This pinion turns freely on a fixed, hardened 2.0 mm pin and carries one gear wheel while driving another. Zero is the brass bush face on which it rests; a thrust washer lies on its other end at 3.7 mm.

An acetal wheel 1.2 mm thick will be moulded round it from 0.1 to 1.3 mm and must not slip. It brings in 27 mN·m at stall, with friction left out. From 1.8 to 3.3 mm the pinion drives a brass wheel at 9.6 mm centres: 52 teeth, module 0.3, 20°, profile shift −0.45.

Free speed is about 3,200 rpm, in grease, for the life of a model-car servo. Yearly need: 50,000.

With 52 teeth at module 0.3 and 9.6 mm centres, the pinion has 12 teeth. A profile shift of +0.35 keeps them from being undercut and thickens their roots.

Each of its teeth meshes 4.3 times as often as one on the brass wheel, and carries 15 N (27 mN·m at 1.8 mm). So it is the harder partner: heat-treated 42CrMo4, turned, reamed and then hobbed.

The teeth run the whole 3.7 mm. The upper part drives, and the lower part keys the moulded wheel, so no separate seat or knurl is needed and the hob passes straight through.

The bore is 2.015 mm, which leaves 0.015 for grease on the pin. Some 0.5 mm of steel remains under the tooth roots. Both mouths have a 0.15 mm lead-in.

The part in build123d (millimetres):

```python
"""First pinion."""

from collections import namedtuple
from functools import cache
from math import acos, cos, pi, radians, sin, tan
from build123d import *

Gear = namedtuple("Gear", "module teeth shift backlash", defaults=(0.015,))
PRESSURE_ANGLE = 20
FIRST_PINION = Gear(0.3, 12, 0.35)


def tip_r(gear):
    return gear.module * (gear.teeth / 2 + 1 + gear.shift)


def root_r(gear):
    return tip_r(gear) - 2.25 * gear.module


PINION_BORE = 2.015
LEAD_IN = 0.15
FIRST_PINION_L = 3.7


def section(*points):
    """Half the section of a round piece, from (radius, height) points."""
    with BuildSketch(Plane.XZ) as half:
        with BuildLine():
            Polyline(*points, close=True)
        make_face()
    return half.sketch


@cache
def teeth(gear):
    """The outline of an involute spur gear, with a tooth on +x."""
    m, z, angle = gear.module, gear.teeth, radians(PRESSURE_ANGLE)
    tip, root, base = tip_r(gear), root_r(gear), m * z / 2 * cos(angle)
    start = max(root + m / 2, base)

    def involute(a):
        return tan(a) - a

    def half_angle(r):
        on_pitch = (pi / 2 + 2 * gear.shift * tan(angle) - gear.backlash / m) / z
        return on_pitch + involute(angle) - involute(acos(min(base / r, 1)))

    def at(r, a):
        return r * cos(a), r * sin(a)

    with BuildSketch() as outline:
        with BuildLine():
            for middle in (2 * pi * k / z for k in range(z)):
                for side in (-1, 1):
                    ThreePointArc(*[at(r, middle + side * half_angle(r)) for r in (start, (start + tip) / 2, tip)])
                ThreePointArc(*[at(tip, middle + k * half_angle(tip)) for k in (-1, 0, 1)])
                ThreePointArc(at(start, middle + half_angle(start)), at(root, middle + pi / z), at(start, middle + 2 * pi / z - half_angle(start)))
        make_face()
    return outline.sketch


def bore_section(d, z0, z1):
    """A through bore with a lead-in at each mouth."""
    r = d / 2
    return section((0, z0), (r + LEAD_IN, z0), (r, z0 + LEAD_IN), (r, z1 - LEAD_IN), (r + LEAD_IN, z1), (0, z1))


def plain_pinion(gear, length, bore):
    with BuildPart() as pinion:
        extrude(teeth(gear), amount=length)
        revolve(bore_section(bore, 0, length), Axis.Z, mode=Mode.SUBTRACT)
    return pinion.part


@cache
def make_first_pinion():
    return plain_pinion(FIRST_PINION, FIRST_PINION_L, PINION_BORE)


result = make_first_pinion()
```
